- A straight, hollow link between a robot's elbow and its first wrist joint.
- Datum: the elbow's face at z 0. The wrist joint's face is at z 198, parallel and in line.
- Both faces are alike: 88 mm across, a 64 mm recess at least 3 mm deep, eight blind M3 threads on a 76 mm circle at 30° and 60° either side of one axis, and a 3 mm dowel at 180° standing 4 mm proud.
- The threads can only be reached from the link's side.
- A rubber band 5.5 mm wide seals each end against dust and splashes.
- A cable harness runs through; leave 50 mm clear.
- Bending up to 200 N m when the elbow's brake catches. Every gram counts against the shoulder's torque.
- Trainees take it off with hand tools.
- 40 a year.

A tube carries bending with little weight. This one narrows from 88 mm at the ends to 69 mm in the middle, with a 2.6 mm wall. At the waist 200 N m gives 200,000 / 8,680 = 23 MPa, which is low for A356.

The hollow is wider inside than at its 59 mm mouths, so it has to be cored: I sand-cast it. Cast skin alone would be thicker and less even, so the outside is turned down to the wall.

Behind each 4.5 mm flange is a neck with a 4 mm gap for the bolt heads. No M3 × 12 bolt can be put in there. Each flange has keyholes with 7.5 mm eyes instead: it passes over bolts already in place and twists 13°. A slot takes the dowel, and a radial M3 screw locks it. The rubber band then lies over the gap.

Both ends are the same, with 63.96 mm pilots that stand 2.5 mm proud.

CAD program (build123d, mm):

```python
"""Forearm."""

import math
from dataclasses import dataclass
from functools import cache
from build123d import *

UP = (Align.CENTER, Align.CENTER, Align.MIN)
CUT = Mode.SUBTRACT
CLEAR = {3: 3.4, 4: 4.5, 5: 5.5, 6: 6.6, 8: 9, 10: 11}
SLIP = 0.04


@dataclass(frozen=True)
class Joint:
    """A joint module. z runs along its axis toward the cover, x along its branch."""
    size: str
    r: float  # barrel and branch
    blend: float  # radius between the two
    face: float  # the branch's face
    out: float  # the output flange's face
    top: float  # the cover's seam
    cap: float  # the cover's top
    stripe: tuple  # lower and upper edge of the slanting band at the back, the side and the branch
    flange: float  # thickness of a bolted flange
    band: float  # width of the seam band
    bolt: tuple  # flange bolts
    bolt_r: float
    neck_r: float  # inside the bolt heads
    pilot_r: float
    recess: float  # depth of the branch's recess
    window: tuple  # cable way from the branch: width, upper edge, floor
    gear_r: float  # strain wave unit
    gear_z: tuple  # its output face, its ring's two faces, its input shaft's end
    gear_screw: tuple
    gear_screw_r: float
    relief: tuple  # holes between these screws: circle, diameter, depth
    branch_relief: tuple  # the same in the branch's face
    dish: float  # depth of the output flange's hollow
    output_r: float
    output_screw: tuple
    output_screw_r: float
    input_r: tuple  # bore and outside of its input shaft
    stator_r: tuple  # frameless motor
    stack_z: tuple
    overhang: float  # end windings
    amps: float  # the winding's lasting current
    rotor_r: float  # the rotor's bore
    tube_r: float  # cable tube
    deck: float  # seat of the bearing plate
    mouth_r: float  # bore under the cover
    post_r: float  # circle of the boards' standoffs
    flat: float  # where plate and boards are cut back for the cables
    reach: float  # of the cable bridge
    cover_angles: tuple

    @property
    def shoulder(self):
        return self.out + self.flange + BAND_GAP + self.band

    @property
    def end(self):
        return self.shoulder - BAND_SEAT

    @property
    def lip_r(self):
        return self.stator_r[1] - 1.4

    @property
    def board_r(self):
        return self.mouth_r - 0.5

    @property
    def cover_screw_r(self):
        return self.mouth_r + 3.2


SMALL = Joint("Small", r=44, blend=4, face=48.5, out=-57.5, top=52, cap=59.5, stripe=((0, 27, 45.5), (14, 32, 47.5)),
              flange=4.5, band=5.5, bolt=(3, 12), bolt_r=38, neck_r=33.5, pilot_r=32, recess=5.5, window=(30, 27, 23),
              gear_r=40, gear_z=(-50.5, -46, -22, -8), gear_screw=(3, 30), gear_screw_r=37, relief=(35.8, 8, 10), branch_relief=(37.5, 7, 20),
              dish=4, output_r=32, output_screw=(3, 12), output_screw_r=27, input_r=(9.5, 12.5),
              stator_r=(21.5, 30), stack_z=(-16, -6), overhang=4.5, amps=4.5, rotor_r=16.5, tube_r=8.5,
              deck=1, mouth_r=37, post_r=32.7, flat=30.5, reach=28.5, cover_angles=(60, 180, 300))
FOREARM = 311.5
BOLT_ANGLES = (30, 60, 120, 150, 210, 240, 300, 330)
BOLT_WASHERS, KEYHOLE_TURN = {3: (7, 0.5), 5: (10, 1)}, 13  # on the flanges' bolts; the twist that hooks a flange under them
KEEPER = (3, 6)  # the set screw that shuts the dowel's slot
PILOT = 2.5
DOWEL = 3
BAND_T = 1.5
BAND_GAP = 0.3
BAND_SEAT = 2
LINK_WALL = 2.6  # after the skin is turned
ELBOW_REACH = 65
FORE_LENGTH, FORE_WAIST_R = FOREARM - ELBOW_REACH - SMALL.face, 34.5


def polar(r, angles):
    return [(r * math.cos(math.radians(a)), r * math.sin(math.radians(a))) for a in angles]


def keyhole_eye(j):
    return BOLT_WASHERS[j.bolt[0]][0] + 0.5


def twist_slot(j, angle, width, eye=0):
    """The way that a bolt or dowel at this angle takes through a flange while that is twisted home."""
    with BuildSketch() as slot:
        SlotArc(Edge.make_circle(j.bolt_r, start_angle=angle, end_angle=angle + KEYHOLE_TURN), width)
        if eye:
            with Locations(*polar(j.bolt_r, [angle + KEYHOLE_TURN])):
                Circle(eye / 2)
    return slot.sketch


def keyhole(j, angle):
    return twist_slot(j, angle, CLEAR[j.bolt[0]], keyhole_eye(j))


def dowel_slot(j):
    return twist_slot(j, 180, DOWEL + 0.1)


def keeper_place(j, r):
    """On the keeper screw's axis, which passes just behind the dowel."""
    behind = math.degrees(math.asin(((DOWEL + KEEPER[0]) / 2 + 0.1) / j.bolt_r))
    return Rot(0, 0, 180 + behind) * Pos(r, 0, min(3, j.flange / 2)) * Rot(0, 90, 0)


def twist_cuts(j):
    """What is cut from a bolted flange, whose face is z = 0: keyholes, the dowel's slot and the keeper's thread."""
    with BuildPart() as cuts:
        with BuildSketch():
            add([keyhole(j, angle) for angle in BOLT_ANGLES])
            add(dowel_slot(j))
        extrude(amount=j.flange)
        with Locations(keeper_place(j, j.bolt_r)):
            Cylinder(KEEPER[0] / 2, 10, align=UP)
    return cuts.part


def link_side(j, length, waist, wall=0.0):
    """The arc of a waisted link from collar to collar, or a shorter one that lies a wall inside it."""
    collar, fall = j.flange + j.band + 1, j.r - waist
    bend = ((length / 2 - collar) ** 2 + fall ** 2) / (2 * fall)
    start = collar + 2.5 * wall
    r = waist + bend - math.sqrt((bend + wall) ** 2 - (length / 2 - start) ** 2)
    return (r, start), (waist - wall, length / 2), (r, length - start)


@cache
def make_link(j, length, waist):
    bore, groove, pilot = j.pilot_r - 2.5, j.flange + j.band, j.pilot_r - SLIP / 2
    outside, inside = link_side(j, length, waist), link_side(j, length, waist, LINK_WALL)
    end = [inside[0], (bore, groove + 2), (bore, -PILOT), (pilot - 0.5, -PILOT), (pilot, 0.5 - PILOT), (pilot, 0), (j.r - 0.4, 0), (j.r, 0.4),
           (j.r, j.flange), (j.neck_r, j.flange), (j.neck_r, groove - 1.5), (j.r - BAND_T, groove - 1.5), (j.r - BAND_T, groove),
           (j.r, groove), outside[0]]
    with BuildPart() as link:
        with BuildSketch(Plane.XZ):
            with BuildLine():
                Polyline(*end)
                Polyline(*[(r, length - z) for r, z in end])
                ThreePointArc(*outside)
                ThreePointArc(*inside)
            make_face()
        revolve(axis=Axis.Z)
        for place in (Location(), Pos(0, 0, length) * Rot(180, 0, 0)):
            add(place * twist_cuts(j), mode=CUT)
    return link.part


result = make_link(SMALL, FORE_LENGTH, FORE_WAIST_R)
```
